At the top edge of a toy's remote control, an infrared LED of 3 mm shines out at 940 nm through an opening 18 mm wide and 5.2 mm high, centred on the seam between the two shells. The part closes this opening, lets the beam through to a robot 4 m away, and looks like a blue light bar. From the opening's middle, the shell's edge bows back by about 0.5 mm at 22 mm to each side, and two knobs begin 27 mm to each side. Thumbs rub over it and the remote gets dropped. One remote goes with each robot, 100,000 a year.

Tinted polycarbonate passes 940 nm while it looks blue, and it survives drops, so the window is one small injection moulding.

It is 44 x 8 mm with nearly round ends: far larger than the opening, so that it reads as a light bar, covers the shells' joint there and leaves a broad border for cement. It still ends 5 mm short of the knobs. The pane is 1.8 mm thick, and its back follows the shell's bowed edge with 0.1 mm for cement. The mould's parting runs along the same curve. The pane's front stands 1.9 mm proud of the shell, just where thumbs rub and drops land, and a square rim would meet both with a hard edge. So the rim is rounded by 0.5 mm all the way round.

Two short ribs on the back, 4.8 mm high and 8.2 mm to each side of the middle, enter the opening with 0.2 mm to spare at each end and at top and bottom. They locate the pane while the cement sets and leave the middle clear for the beam.

The model, in CadQuery:

```python
"""Emitter window. Z points out of the remote's top, Y runs along the seam, and the opening's middle lies at Z = 79.4."""

import math
import cadquery as cq

RIB_DRAFT = 0.6
PAD_OUTLINE = [(79.4, 8), (79, 24), (77.4, 38), (73, 49), (62, 56), (45, 57.8), (22, 57.8), (7, 55), (-2.4, 47.4), (-2.4, 39), (8.6, 34.6), (16.4, 25.6), (19, 9)]
PAD_WINDOW = 22


def tan(angle):
    return math.tan(math.radians(angle))


def both_sides(half):
    """An outline that is symmetric about X, from its corners on the +Y side."""
    return [*half, *((x, -y) for x, y in half[::-1])]


def outline(corners, grown):
    """The control points of a smooth counterclockwise outline, moved out by grown."""
    points = [cq.Vector(x, y, 0) for x, y in corners]
    count = len(points)
    ways = [(p - points[k - 1]).normalized() for k, p in enumerate(points)]
    pairs = [(ways[k], ways[(k + 1) % count]) for k in range(count)]
    return [p + (a + b).cross(cq.Vector(0, 0, 1)) * (grown / (1 + a.dot(b))) for p, (a, b) in zip(points, pairs)]


def pad_rim(grown):
    """The shells' side wall about the seam."""
    ring = outline(both_sides(PAD_OUTLINE), grown)
    count, half = len(ring), len(ring) // 2
    # Points and slopes of a uniform cubic B-spline at its knots
    around = [(ring[k - 1], ring[k], ring[(k + 1) % count]) for k in range(count)]
    knots = [(a + b * 4 + c) * (1 / 6) for a, b, c in around]
    slopes = [(c - a) * 0.5 for a, b, c in around]
    steps = list(range(half + 1))
    return (
        cq.Workplane("ZY")
        .workplane(offset=-6)
        .spline(knots[:half + 1], tangents=[slopes[0], slopes[half]], parameters=steps, scale=False)
        .spline(knots[half:] + knots[:1], tangents=[slopes[half], slopes[0]], parameters=steps, scale=False)
        .wire()
        .extrude(12)
    )


# The raised panel's outline, drafted toward the front
panel = (
    cq.Workplane("XY", origin=(0, 0, 70))
    .sketch()
    .rect(8, 2 * PAD_WINDOW)
    .vertices()
    .fillet(3.6)
    .finalize()
    .extrude(20, taper=RIB_DRAFT)
)


def on_rim(edge):
    """The front's rim, without the smooth joint between the two surfaces of its face"""
    middle = edge.Center()
    return middle.z > 80 and (abs(middle.x) > 3 or abs(middle.y) > 18)


pane = pad_rim(1.9).intersect(panel)
pane = pane.edges().filter(on_rim).fillet(0.5)  # thumbs rub over it
pane = pane.cut(pad_rim(0.1))

# Ribs that thicken toward their roots
spread = 2 * (80.2 - 77.6) * tan(RIB_DRAFT)
ribs = (
    cq.Workplane("XY", origin=(0, 8.2, 77.6))
    .rect(4.8, 1.2)
    .workplane(offset=80.2 - 77.6)
    .rect(4.8 + spread, 1.2 + spread)
    .loft(ruled=True)
)
pane = pane.union(ribs).union(ribs.mirror("XZ"))  # locate it in the opening

result = pane
```
